- Job: a loose post that users set on a shaker's steel tray to keep flasks and bottles from sliding.
- Datum: underside of the post, on its axis.
- Magnet: 25 mm in diameter, 7 mm high, fixed level with the underside.
- Below: a 0.5 mm rubber sole covers the underside and stands on the coated tray. Through it the magnet pulls about 60 N (estimate); friction on the tray is about 0.5.
- Vessels: 64 to 131 mm across. On a dry tray they push with up to 17 N, at any height on the post. A high contact steadies tall bottles better.
- Handling: set down and tilted off with the fingers, many times a day.
- Room: at most 40 mm across, so that three fit round each of two large flasks.
- Wiped with water, detergent and ethanol.
- 9,000 a year, six per shaker.

The post has to be tall for bottles, yet not so tall that they tip it. Pushed at the top, it tips when the force exceeds 60 × 14.5 / height. For 17 N that allows 51 mm. I make it 45 mm high on a 29 mm base, which with the sole holds to 60 × 14.5 / 45.5 = 19 N. Sliding starts later, at about 30 N.

At 9,000 a year a mould is worthwhile. The post is a hollow ABS cup, open below, with walls about 1.8 mm thick round the magnet and 2.3 mm above it. The outside tapers to 27.8 mm for draft.

The magnet's seat is 25.2 mm wide, leaving 0.1 mm a side for glue. A small shoulder 7 mm up sets the magnet flush with the underside. The top edge has a 3 mm radius for fingers and glass.

CAD program (build123d, mm):

```python
"""Vessel stop."""

from build123d import *

GLUE = 0.1
STOP_D, STOP_H, STOP_WALL = 29, 45, 2.2  # high enough to keep a full litre bottle from tipping
MAGNET_D = 25
MAGNET_H = 7


def turned(*points):
    """The body of a half section (r, z) about z."""
    with BuildPart() as body:
        with BuildSketch(Plane.XZ):
            Polygon(*points, align=None)
        revolve()
    return body.part


r, seat = STOP_D / 2, MAGNET_D / 2 + GLUE
with BuildPart() as stop:
    add(turned((seat + 0.08, 0), (r, 0), (r - 0.6, STOP_H), (0, STOP_H), (0, STOP_H - STOP_WALL), (r - 0.7 - STOP_WALL, STOP_H - STOP_WALL), (r - 0.25 - STOP_WALL, MAGNET_H), (seat, MAGNET_H)))
    ceiling, top = stop.edges().filter_by(GeomType.CIRCLE).sort_by(Axis.Z)[-2:]
    fillet(top, 3)
    fillet(ceiling, 1)

result = stop.part
```
